- Right side wall of a display cabinet's base, which also takes the lamp's switch and 12 V inlet. 500 a year, black.
- Datum: shop floor and the board's centre line.
- Front and back boards, 450 mm apart over their outer faces, each take 12 mm of its length in an 18 mm wide rebate and leave 6 mm outside it.
- The frame rests on it at 310 mm. A base board 431 mm square fits from below, its top at 29 mm, and pushes up on it. The feet are reached with a spanner below 9 mm.
- Two 22 mm square cleats go on the inside, centred at 40 and 301.5 mm, each with 3.5 x 35 screws 100 mm either side of the centre line.
- A steel plate of 88 x 60 mm is screwed on outside, centred 110 mm towards the back and 220 mm up, with 3.5 mm screws at 72 x 44 mm. Behind it, switch and socket sit 30 mm apart and up to 17 mm deep, the switch 19 mm wide.

An 18 mm MDF board, routed from the inside and painted black except on its glue faces, does this without tooling.

The length is 438 mm: 450 less the 6 mm left at each end. The height is 301 mm, from 9 mm above the floor up to the frame. Along the bottom a rebate 9 mm deep, up to 29 mm, gives the base board a shoulder to push on.

The cleat screws enter 13 mm, so their pilot holes are 14 mm deep and don't show outside.

The electrical parts need an opening right through. It is 64 x 34 mm, which clears both with their wires and stays hidden behind the plate. Its corners have a 12 mm radius. That suits the router and leaves about 10 mm of board between the opening and each plate screw's pilot hole, where a sharp corner would leave 5 mm.

The part in FreeCAD (millimetres):

```python
"""Switch side, lying with its inside up: y is the height above the floor, and the back is towards -x."""

import FreeCAD as App
import Part
from FreeCAD import Vector

FRAME_Z = 310
FLANGE_T = 2.5
PLINTH = 450
BOARD = 18
PLINTH_LIFT, CORNER_REBATE, FLOOR_REBATE, FLOOR_Z = 9, 12, 9, 11  # a spanner reaches the feet under the plinth
CLEAT = 22
WALL_PITCH = 200
PILOT = 2.5
PILOT_L = 14
INSIDE = PLINTH - 2 * BOARD
DECK_Z = FRAME_Z + FLANGE_T
PLINTH_H, FLOOR_TOP = FRAME_Z - PLINTH_LIFT, FLOOR_Z + BOARD
SIDE_W = INSIDE + 2 * CORNER_REBATE
CLEAT_ZS = (FLOOR_TOP + CLEAT / 2, DECK_Z - CLEAT / 2)
POWER_Y, POWER_Z = 110, 220
PLATE_PITCH = (72, 44)
WINDOW = (64, 34, 12)


def grid(dx, dy, x=0, y=0):
    """The corners of a rectangle, or the ends of a line."""
    return sorted({(x + i * dx / 2, y + j * dy / 2) for i in (-1, 1) for j in (-1, 1)})


SIDE_PILOTS = [(x, z) for z in CLEAT_ZS for x, _ in grid(WALL_PITCH, 0)]
PLATE_PILOTS = grid(*PLATE_PITCH, -POWER_Y, POWER_Z)


def plinth_board(width, pilots):
    board = Part.makeBox(width, PLINTH_H, BOARD, Vector(-width / 2, PLINTH_LIFT, 0))
    rebate = Part.makeBox(width, FLOOR_TOP, FLOOR_REBATE, Vector(-width / 2, 0, BOARD - FLOOR_REBATE))
    holes = [Part.makeCylinder(PILOT / 2, PILOT_L, Vector(x, y, BOARD), Vector(0, 0, -1)) for x, y in pilots]
    return board.cut([rebate] + holes)


def make_plinth_side():
    return plinth_board(SIDE_W, SIDE_PILOTS)


window_w, window_h, window_r = WINDOW
window = Part.makeBox(window_w, window_h, BOARD, Vector(-POWER_Y - window_w / 2, POWER_Z - window_h / 2, 0))
window = window.makeFillet(window_r, [e for e in window.Edges if e.BoundBox.ZLength > BOARD / 2])
plate_holes = [Part.makeCylinder(PILOT / 2, BOARD, Vector(x, y, 0)) for x, y in PLATE_PILOTS]

result = make_plinth_side().cut([window] + plate_holes)
Part.show(result)
```
